Two of these face each other in the bore of a brake wheel cylinder and push the shoes apart; 200,000 are needed a year. Measure from the inner end, where the two meet at the end of their return.

- Bore: 20.64 mm, honed aluminium 6061. At full stroke its plain part ends 21.5 mm from the datum. Fluid enters through a 3.3 mm drilling where the pistons meet and must never be shut off.
- Lip seal: 13.0 mm bore, 4.7 mm long, lips 12.1 and 21.6 mm across; wants about 25% squeeze.
- Spring: 9.5 mm outside, end at 7 mm.
- Boot bead: 9.4 mm bore, at 24 to 26 mm.
- Steel tip: 7.1 mm knurled shank, 6 mm long, head seated at 34 mm.
- Force: 2.34 kN, 6.7 kN at proof.
- Brake fluid, -40 to 120 °C; 25 g at most.

Aluminium 6061-T6 matches the bore's expansion and weighs about 18 g; steel would weigh 53 g. The piston is turned from bar and hard anodised against wear. The 20.55 mm land leaves 0.09 mm of play before coating.

The seal groove is 13.6 mm across and 5.3 mm wide. Its floor stretches the heel, and the 3.52 mm to the bore squeezes the lips by 26%. In front, a 20 mm flange holds the seal and lets fluid past. The 16 mm nose keeps a ring of fluid open at the drilling when the pistons meet.

The land begins with a 0.6 mm ramp, so no edge bears on the bore, and runs to 24 mm. A 10 mm neck there takes the boot bead. The 12 mm stem beyond it has a reamed 7 mm socket, so pressing in the tip cannot swell the land. Behind the stem's chamfered end, the neck is the weakest section that carries the push: 6.7 kN / 68 mm² = 98 MPa at proof, if the push is central. An off-centre push adds bending and must be tested.

The part in CadQuery (millimetres):

```python
"""Piston."""

from math import radians, tan
import cadquery as cq

BORE = 20.64  # 13/16 inch, honed to Ra 0.4
EDGE = 0.4  # chamfer of turned and milled edges
DRILL_POINT = 118
PISTON_D = BORE - 0.09  # anodising takes up 0.04 of the play
NOSE_D, NOSE_L = 16, 2.5  # the noses meet as the inner stop, with fluid all round them
FLANGE_D, FLANGE_L = 20, 1.5
SEAT_D, SEAT_W = 13.6, 5.3  # seal groove
EASE, EASE_L = 0.1, 0.6  # the land begins with a ramp, so that no edge bears on the bore
NECK_D, NECK_Z, NECK_L = 10, 24, 2  # groove for the boot's small bead, where the land ends
STEM_D, PISTON_L = 12, 34
RECESS_D, RECESS_L, RECESS_LEAD = 10, 7, 1.5  # spring seat with a coned mouth
SOCKET_D, SOCKET_L = 7, 7  # reamed for the tip; it lies in the stem, clear of the land
LAND_Z = NOSE_L + FLANGE_L + SEAT_W


def point_length(d, angle=DRILL_POINT):
    """Length of a drill's point, or of another cone."""
    return d / 2 / tan(radians(angle / 2))


groove_z, stem_z = NOSE_L + FLANGE_L, NECK_Z + NECK_L
piston = (
    cq.Workplane("XZ")
    .polyline([
        (0, RECESS_L), (RECESS_D / 2, RECESS_L),
        (RECESS_D / 2, RECESS_LEAD), (RECESS_D / 2 + RECESS_LEAD, 0),
        (NOSE_D / 2 - EDGE, 0), (NOSE_D / 2, EDGE), (NOSE_D / 2, NOSE_L),
        (FLANGE_D / 2 - EDGE, NOSE_L), (FLANGE_D / 2, NOSE_L + EDGE), (FLANGE_D / 2, groove_z),
        (SEAT_D / 2, groove_z), (SEAT_D / 2, LAND_Z),
        (PISTON_D / 2 - EASE, LAND_Z), (PISTON_D / 2, LAND_Z + EASE_L),
        (PISTON_D / 2, NECK_Z - EDGE), (PISTON_D / 2 - EDGE, NECK_Z),
        (NECK_D / 2, NECK_Z), (NECK_D / 2, stem_z), (STEM_D / 2, stem_z),
        (STEM_D / 2, PISTON_L - EDGE), (STEM_D / 2 - EDGE, PISTON_L),
        (SOCKET_D / 2 + EDGE, PISTON_L), (SOCKET_D / 2, PISTON_L - EDGE),
        (SOCKET_D / 2, PISTON_L - SOCKET_L),
        (0, PISTON_L - SOCKET_L - point_length(SOCKET_D)),
    ])
    .close()
    .revolve(360, (0, 0), (0, 1))
)

result = piston
```
